The control radio of a small drone works on 433 MHz through a dipole, and this is its stiff upper leg, 100 a year. It is soldered into the dipole's bought centre, in an upright hole of 1.26 mm diameter and 6 mm depth whose bottom is 16 mm above the aircraft's belly. The aircraft flies at up to 18 m/s and is stored on a shelf with 190 mm clear above the belly; in use the leg is brushed by grass, twigs and hands and must spring back.

A quarter wave at 433 MHz is 173 mm, and a thin wire resonates at about 165 mm. With 6 mm more in the socket, I make the wire 171 mm long, and it ends about 186 mm above the belly, with 4 mm to spare on the shelf. A wire of 152 mm would leave more room there, but with only 146 mm in the open it would be 19 mm short of resonance. The match and the range have to be measured, and a wire that proves too long can be trimmed, while one too short is scrap.

Phosphor bronze is springy, conducts well enough and solders easily. A 1.2 mm wire fits the hole. At 18 m/s the air load on the wire and the cap described below is about 0.05 N, which bends the foot with some 30 MPa, so knocks are the real load and the spring temper takes them.

The lowest 11.4 mm are upright, for the socket. Above them one bend of 10 mm radius leans the wire by 7°.

A bare cut tip, 1.2 mm across, can injure the eye of anyone who bends over the aircraft. So once the wire is trimmed, a rounded plastic cap, 6 mm across and 8 mm long, is glued 6 mm deep over the tip. The cap adds 2 mm, so the 171 mm wire ends at 188 mm above the belly, still under the shelf's 190 mm.

CAD program (OpenSCAD, mm):

```openscad
// Whip. Its foot is at z = 0, on the bottom of the socket's hole, 16 mm above the aircraft's belly.

$fn = 96;

WHIP_D = 1.2;
WHIP_L = 171; // 165 in the open, for resonance; a rounded plastic cap is glued over the tip
WHIP_DEEP = 6;
WHIP_LEAN = 7;
WHIP_R = 10;

eps = 0.01;

knee = 2 * WHIP_DEEP;
bend = WHIP_R * tan(WHIP_LEAN / 2); // from the knee to each end of its arc

module whip() {
    cylinder(h = knee - bend + eps, d = WHIP_D);

    translate([WHIP_R, 0, knee - bend])
        rotate([90, 0, 180])
            rotate_extrude(angle = WHIP_LEAN, $fn = 360)
                translate([WHIP_R, 0])
                    circle(d = WHIP_D, $fn = 96);

    translate([0, 0, knee])
        rotate([0, WHIP_LEAN, 0])
            translate([0, 0, bend - eps])
                cylinder(h = WHIP_L - knee - bend + eps, d = WHIP_D);
}

whip();
```
